In a robot vacuum, dusty air rises through an upright ABS duct that is open at its top, and this part closes that end against a suction of 1 kPa. Take the duct's rim as zero height and the flat face towards the dust bin as zero depth: the duct's opening is 48.8 mm wide and runs from 1.8 to 11.6 mm deep, its outer walls measure 51.8 by 13.1 mm, and the wall on the bin's side has a slot 44.5 mm wide at the rim, tapering slightly, and 19 mm down, of which only the lowest 14 mm may stay open for the air. The bin's soft gasket presses on that face in a 3 mm border round the passage, so the closed part of the slot must be flush there; a rib hangs 2.3 mm above the rim, and the yearly need is 100,000.

One piece has to close two openings at right angles: the duct's top and the upper 5 mm of the slot. It is moulded in ABS like the duct, so the two can be cemented together.

A plate of 52 by 13.2 mm covers the duct's walls. It is 2 mm thick, which leaves 0.3 mm under the rib. Suction pulls it down with only about 0.5 N (480 mm² at 1 kPa), so it needs no ribs or screws.

A tongue 44.2 mm wide hangs 5 mm into the slot. Its face lies flush with the wall and gives the gasket's upper border a flat land. Its 0.7° draft helps it find the slot.

On the other three sides a skirt 1.4 mm thick reaches 2 mm into the duct with about 0.2 mm of play. It locates the cap while the cement sets. The sprue stands on the plate's top, out of the air. It must be cut off flush, as a stub higher than 0.3 mm would strike the rib.

The model, in CadQuery:

```python
"""Duct cap. z = 0 is the duct's rim; the face towards the dust bin lies at y = 6.1, and depth runs toward +y."""

import cadquery as cq

WALL = 2.0
DRAFT = 0.7
DUCT_W, DUCT_Y, DUCT_L, DUCT_TOP = 48, 8.3, 9, 86  # 4.5 l/s rise in it at 10 m/s
INLET_W, INLET_Z, INLET_H = 44, 74, 14
BAY_Y = 5.7


def rect(x0, x1, y0, y1):
    return cq.Workplane("XY").center((x0 + x1) / 2, (y0 + y1) / 2).rect(x1 - x0, y1 - y0)


plate = (
    rect(-DUCT_W / 2 - 2, DUCT_W / 2 + 2, BAY_Y + 0.4, DUCT_Y + DUCT_L + 2)
    .extrude(WALL)
    .edges("|Z")
    .fillet(1)
)

collar = (
    rect(-DUCT_W / 2 - 0.2, DUCT_W / 2 + 0.2, DUCT_Y - 0.2, DUCT_Y + DUCT_L + 0.2)
    .extrude(-2)
    .edges("|Z")
    .fillet(1.2)
    .cut(rect(-DUCT_W / 2 + 1.2, DUCT_W / 2 - 1.2, 0, DUCT_Y + DUCT_L - 1.2).extrude(-2))
)

tongue = rect(-INLET_W / 2 - 0.1, INLET_W / 2 + 0.1, BAY_Y + 0.4, DUCT_Y - 0.3).extrude(
    INLET_Z + INLET_H / 2 - DUCT_TOP, taper=DRAFT
)

result = plate.union(collar).union(tongue)
```
